The rear of a hand-held tube sealer is closed by this part, which also carries a radio-frequency coil on the barrel's axis. The aluminium barrel is 36 mm outside with a 30 mm bore; measured back from its rear face, the coil, 22 mm across, lies from -19 to -5 and is bonded on by its rear end. At 40.68 MHz nothing conducting may close the space behind the coil, the tool is dropped now and then and wiped with disinfectant, and the yearly need is 150.

Metal behind the coil would load it, so the cap is an insulator. Nylon takes a drop, and printing it from powder needs no tool for 150 a year. It is smoothed and painted against disinfectant.

A spigot of 29.8 mm goes 5 mm into the barrel's bore. It leaves 0.1 mm all round for adhesive, centres the cap, and ends exactly where the coil begins, so its flat end is the bonding face. A powder print can be out by 0.3 mm, which would make the spigot 30.1 mm and too big for the bore: it is left unpainted and, where it is over, sanded to 29.8 mm. Nothing on its end face centres the coil, so the coil is then bonded on in a loose PTFE ring, bored 30 mm for the spigot and 22.2 mm for the coil, which is drawn off over the coil once the adhesive has set. The outer part is 36 mm across, as the barrel is, but the same 0.3 mm can leave a step of 0.15 mm all round: adhesive pressed out of the joint is wiped to a slope there, so that no corner holds dirt.

The end face slants, from about 4 mm high at one side to 17 mm at the other, and its edge is rounded to 2 mm. The body is solid, which suits so small a print and needs no opening to clear out powder.

CAD program (FreeCAD, mm):

```python
"""Sealer cap. z runs rearward on the barrel's axis, with the barrel's rear face at z = 52."""

import FreeCAD as App
import Part
from FreeCAD import Vector

BARREL = 36
BARREL_BORE = 30
BARREL_Z = (-62, 52)

rear = BARREL_Z[1]
part = Part.makeCylinder(BARREL / 2, 18, Vector(0, 0, rear))

outline = [(19, rear + 4), (19, rear + 22), (-19, rear + 22), (-19, rear + 17.5)]
points = [Vector(-20, y, z) for y, z in outline]
wedge = Part.Face(Part.makePolygon(points + points[:1])).extrude(Vector(40, 0, 0))
part = part.cut(wedge)

rim = [e for e in part.Edges if e.BoundBox.ZMin > rear + 1]
part = part.makeFillet(2, rim)

plug = Part.makeCylinder((BARREL_BORE - 0.2) / 2, 5, Vector(0, 0, rear - 5))
result = part.fuse(plug).removeSplitter()
Part.show(result)
```
